A robot's wrist housing tilts between two cheeks. A reducer carries it on one side; this part is its pivot on the other, and a gear shaft runs through the pivot. Distances are from the wrist's centre, outward along the tilt axis.

- Tilting housing: flat face at 32 mm, at least 38 mm in radius, with a 44 mm bore behind it. It may be drilled as needed.
- Fixed cheek: inner face at 42 mm. It holds a lip seal for a 45 mm shaft at 44 to 50, and a 45 × 58 × 7 bearing at 50 to 57. Both sit in a carrier that closes a 72 mm hole in the cheek; the pivot and its screws go in through that hole first.
- Gear shaft: 12 mm, 2,500 rpm, with a shoulder at 32. A gear's hub meets its outer bearing at 66, and the gear's rim starts at 71.
- The pivot's distance from the centre must be adjustable by tenths, to set the gear mesh.
- Load: 360 N across the axis, about 1,100 N in an emergency stop. Motion ±120°, oil outside the seal.
- 300 a year.

One turned piece keeps everything on the tilt axis: the spigot in the housing, the journal in the cheek, and the seats for the gear shaft. C45 lets me induction-harden the 45 mm journal, which the seal's lip rubs on, and grind it.

The spigot is 43.98 mm and enters the housing 9 mm. A 70 mm flange bears on the face through a shim of 0.3 mm nominal, picked at assembly to set the mesh. Flange sealant on both sides of the shim keeps in the oil that gets past the gear shaft's bearings. Six M4 screws on a 59 mm circle hold it. Their heads are sunk 4.2 mm, because the flange ends at 40 mm and the cheek begins 2 mm further on.

The journal runs from 40 to 57 mm, under both seal and bearing. The load is small for its size; the seal and the bearing in the cheek fix its 45 mm.

Two 12 × 24 × 6 bearings carry that shaft, at 32 to 38 and 60 to 66 mm, as far apart as the length allows. The 28 mm bore at the inner end lets the first one in.

The part in FreeCAD (millimetres):

```python
"""Trunnion. It is turned about Z, which runs outward along the tilt axis from the wrist's centre."""

import math

import FreeCAD as App
import Part
from FreeCAD import Vector

LEAD = -0.5
TIGHT = 0.01
CLEARANCE = {3: 3.4, 4: 4.5, 5: 5.5, 6: 6.6, 8: 9, 10: 11, 12: 13.5, 16: 18.5}
COUNTERBORE = {4: 8, 5: 10, 6: 11, 8: 15, 10: 18, 12: 20, 16: 34}
SHIM = 0.3  # nominal; each is chosen at assembly so that its mitre gears have 0.1 of play at their tightest tooth
BEARINGS = {"6901": (12, 24, 6), "6001": (12, 28, 8), "NKIA5901": (12, 24, 16), "6805": (25, 37, 7), "6906": (30, 47, 9), "6809": (45, 58, 7), "6816": (80, 100, 10), "71914": (70, 100, 16)}
BEND_SEAL = (45, 55, 6)
FORK_HALF = 57
BEVEL_SEAT = 32
CHEEK_SEAT = 66
TILT_RIGHT = -32
TILT_BORE = 44
TRUNNION_R = BEND_SEAL[0] / 2 + TIGHT / 4
TRUNNION_FLANGE = (70, 40)
TRUNNION = [(14, BEVEL_SEAT), (14, 23, LEAD), (TILT_BORE / 2 - TIGHT, 23, -1), (TILT_BORE / 2 - TIGHT, SHIM - TILT_RIGHT), (TRUNNION_FLANGE[0] / 2, SHIM - TILT_RIGHT, LEAD),
            (TRUNNION_FLANGE[0] / 2, TRUNNION_FLANGE[1], LEAD), (TRUNNION_R, TRUNNION_FLANGE[1]), (TRUNNION_R, FORK_HALF), (21, FORK_HALF + 4), (17, FORK_HALF + 4), (17, CHEEK_SEAT, LEAD)]


def polar(radius, angle):
    return radius * math.cos(math.radians(angle)), radius * math.sin(math.radians(angle))


def ring(diameter, count, first=0.0):
    return [polar(diameter / 2, first + 360 * k / count) for k in range(count)]


def outline(points):
    """A face through the (radius, height) points; a negative third number chamfers its corner."""
    spots, corners = [Vector(p[0], 0, p[1]) for p in points], []
    for k, at in enumerate(spots):
        if len(points[k]) > 2:
            r = points[k][2]
            back, on = (spots[k - 1] - at).normalize(), (spots[(k + 1) % len(spots)] - at).normalize()
            corners += [at - back * r, at - on * r]
        else:
            corners.append(at)
    return Part.Face(Part.makePolygon(corners + corners[:1]))


def turned(profile):
    """Revolves the (radius, height) profile about Z."""
    return outline(profile).revolve(Vector(0, 0, 0), Vector(0, 0, 1), 360)


def drilled(spots, d, top, depth):
    """Cutters that go down from the height top."""
    return [Part.makeCylinder(d / 2, depth, Vector(x, y, top - depth)) for x, y in spots]


def outer_seat(bearing):
    """The bore for a bearing's outer ring: N6 for the 6816 and the NKIA5901, and K6 for the rest, which have little play to lose."""
    return BEARINGS[bearing][1] - (2 * TIGHT if bearing in ("6816", "NKIA5901") else TIGHT / 2)


TRUNNION_SCREWS = ring(59, 6, 30)
SCREW_SEAT = TRUNNION_FLANGE[1] - 4.2

SEAT_R = outer_seat("6901") / 2
TWO_SEATS = [(SEAT_R, CHEEK_SEAT, -0.3), (SEAT_R, CHEEK_SEAT - 6), (10.5, CHEEK_SEAT - 6), (10.5, BEVEL_SEAT + 6), (SEAT_R, BEVEL_SEAT + 6), (SEAT_R, BEVEL_SEAT, -0.3)]


def make_trunnion():
    piece = turned(TRUNNION + TWO_SEATS)
    piece = piece.cut(drilled(TRUNNION_SCREWS, COUNTERBORE[4], TRUNNION_FLANGE[1], 4.2))
    return piece.cut(drilled(TRUNNION_SCREWS, CLEARANCE[4], SCREW_SEAT, SCREW_SEAT + TILT_RIGHT))


result = make_trunnion()
Part.show(result)
```
